This plate closes the top of a load carrier's welded steel hull, 694 mm wide inside and 1,640 mm long at the top. From its centre, x toward the tail, lids of 400 x 600 mm lie at x = -560, 0 and 560. Each takes ten M5 closed rivet nuts (7 mm holes) at (±190, ±290), (±190, ±97) and (0, ±290) from its middle. Batteries 320 mm long, whose feet span 542 mm across, pass the outer two. A 50 mm post at x = 230 is welded in, and pushes lengthwise with 16 kN at rest and three times that in a blow. M12 glands stand at (785, -160), (785, 100), (785, 160) and (-180, ±320), and an M12 vent at (-260, 0). Rain and mud must stay out; 50 a year.

The post decides this plate. Its push crosses the 200 mm strip between two hatches. I take the strip as built in at both ends and count the post's hole as open: 16.3 kN × 560/8 over 12,500 mm³ is 91 MPa at rest and 273 MPa in a blow. That asks for S355 at 3 mm; at 2 mm a blow would reach 410 MPa.

The plate is flat and laser-cut, 1,640 x 694 mm, with every hole in the same cut. The hatches are 360 x 560 mm with 10 mm corners. The battery's feet pass with 9 mm at each end, and the lid still laps the edge by 20 mm all round for its seal. The nuts' 7 mm holes stand in that lap. The post's hole is 50.4 mm, for a sliding fit before welding, and gland and vent holes are 12.4 mm.

CAD program (build123d, mm):

```python
"""Deck."""

from build123d import *

BAR_X = 230
FIT_UP = 0.2


def four(x, y):
    return [(-x, -y), (x, -y), (x, y), (-x, y)]


POST_D = 50
HULL_HALF = 350
SIDE_T = 3
DECK_T = 3
BROW_X = 820
INSIDE = HULL_HALF - SIDE_T
HATCH = (360, 560)
HATCH_XS = (-560, 0, 560)
LID_SCREWS = four(190, 290) + four(190, 97) + [(0, -290), (0, 290)]
LID_NUT = 7
AERIAL_X = 785
AERIAL_WAYS, SIDE_STOP_WAYS = [(AERIAL_X, y) for y in (-160, 100, 160)], [(-180, -320), (-180, 320)]  # leads through the deck
GLAND_THREAD = (12, 1.5)
VENT_AT = (-260, 0)
DECK_WAYS = [*AERIAL_WAYS, *SIDE_STOP_WAYS, VENT_AT]

with BuildPart() as deck:
    with BuildSketch():
        Rectangle(2 * BROW_X, 2 * INSIDE)
        with Locations(*[(x, 0) for x in HATCH_XS]):
            RectangleRounded(*HATCH, 10, mode=Mode.SUBTRACT)
            with Locations(*LID_SCREWS):
                Circle(LID_NUT / 2, mode=Mode.SUBTRACT)
        with Locations((BAR_X, 0)):
            Circle(POST_D / 2 + FIT_UP, mode=Mode.SUBTRACT)
        with Locations(*DECK_WAYS):
            Circle(GLAND_THREAD[0] / 2 + 0.2, mode=Mode.SUBTRACT)
    extrude(amount=DECK_T)

result = deck.part
```
